This part finishes the top of the fixed tube in a robot's lifting mast. The tube is 130 mm square with 10 mm corners, and has M3 threads in its corners, 58.9 mm from the axis both ways. A second tube, 115 mm square with 10 mm corners, slides through it and can shift 0.3 mm sideways on sprung guides. Four guides, 64 mm wide, stand 2 mm out of the fixed tube's mouth, one in the middle of each side, and must be kept from rising. A plastic cover surrounds the mast. Its roof has a 131 mm square opening and ends 31 mm above the mouth; the part must steady it and end flush. When the mast is down, a cap as wide as the sliding tube sinks until its underside is 3 mm above the mouth, and must not catch on anything. Fifty are needed a year, for indoor use.

One ring can do all three jobs if it is as tall as the gap between mouth and roof, so I make it 31 mm high. The sliding tube and its cap then run in one smooth throat and never pass the roof's edge.

The outside repeats the tube, 130 mm square, and steadies the roof with 0.5 mm of play. The window is 116.6 mm square, which leaves 0.8 mm round the sliding tube. After the guides' 0.3 mm, 0.5 remains on one side and 1.1 on the other, too little for a finger. I choose acetal because a tube that does brush it won't be scratched.

It is milled from plate. Across the underside run two grooves, 64.4 mm wide and 2.2 mm deep, which trap the guides with 0.2 mm of play. Four long countersunk M3 screws in the corners reach down into the tube. Their heads leave only about 1 mm of plastic to the outside corner, so they are tightened gently.

CAD program (FreeCAD, mm):

```python
"""Fixed collar. It rises through the cover's roof as a smooth throat, so that the sliding tube's cap never passes the roof's edge."""

from math import sqrt

import FreeCAD as App
import Part
from FreeCAD import Vector

BRIDGE_Z = 148
TOWER_TOP = 762
FIXED_W = 130
MIDDLE_W = 115
TUBE_WALL = 3
TUBE_CORNER = 10
FIXED_L = 563
TUBE_GAP = (FIXED_W - MIDDLE_W) / 2 - TUBE_WALL
GUIDE_GIVE = 0.3
FOOT_T = 20
COLLAR_GAP = 0.5
FOOT_Z = BRIDGE_Z + FOOT_T
FIXED_COLLAR_T = TOWER_TOP - FOOT_Z - FIXED_L
STRIP = (64, 28)
STRIP_RECESS = 2.2
CLEAR = {3: 3.4, 4: 4.5, 5: 5.5, 6: 6.6, 8: 9}
UP = Vector(0, 0, 1)
BOTH = (-1, 1)


def spots(points, z=0):
    return [Vector(x, y, z) for x, y in points]


def corners(x, y=None):
    return [(a * x, b * (y or x)) for a in BOTH for b in BOTH]


def block(x, y, z):
    """A box centred on the z axis that stands on z = 0."""
    return Part.makeBox(x, y, z, Vector(-x / 2, -y / 2, 0))


def rounded_block(w, r, z):
    """A square block with its upright edges rounded."""
    body = block(w, w, z)
    return body.makeFillet(r, [e for e in body.Edges if e.BoundBox.ZLength > z / 2])


def turned(profile):
    """Revolves a profile of (diameter, z) about z."""
    points = [Vector(d / 2, 0, z) for d, z in profile]
    section = Part.Face(Part.makePolygon(points + points[:1]))
    return section.revolve(Vector(0, 0, 0), UP, 360)


def countersink(d, depth):
    return turned([(0, 0), (0, -depth), (CLEAR[d], -depth), (CLEAR[d], (CLEAR[d] - 2.25 * d) / 2), (2.25 * d, 0)])


def tube_screws(w):
    """In the solid corners of the extrusion, half way through them."""
    return corners(round(w / 2 - TUBE_CORNER + (TUBE_CORNER - 4.5) / sqrt(2), 1))


w = FIXED_W
t = FIXED_COLLAR_T

window = w - 2 * (TUBE_WALL + TUBE_GAP - COLLAR_GAP - GUIDE_GIVE)
collar = rounded_block(w, TUBE_CORNER, t).cut(rounded_block(window, TUBE_CORNER, t))
for x, y in ((w, STRIP[0] + 0.4), (STRIP[0] + 0.4, w)):
    collar = collar.cut(block(x, y, STRIP_RECESS))
screw = countersink(3, t)
for spot in spots(tube_screws(w), t):
    collar = collar.cut(screw.translated(spot))

result = collar.removeSplitter()
Part.show(result)
```
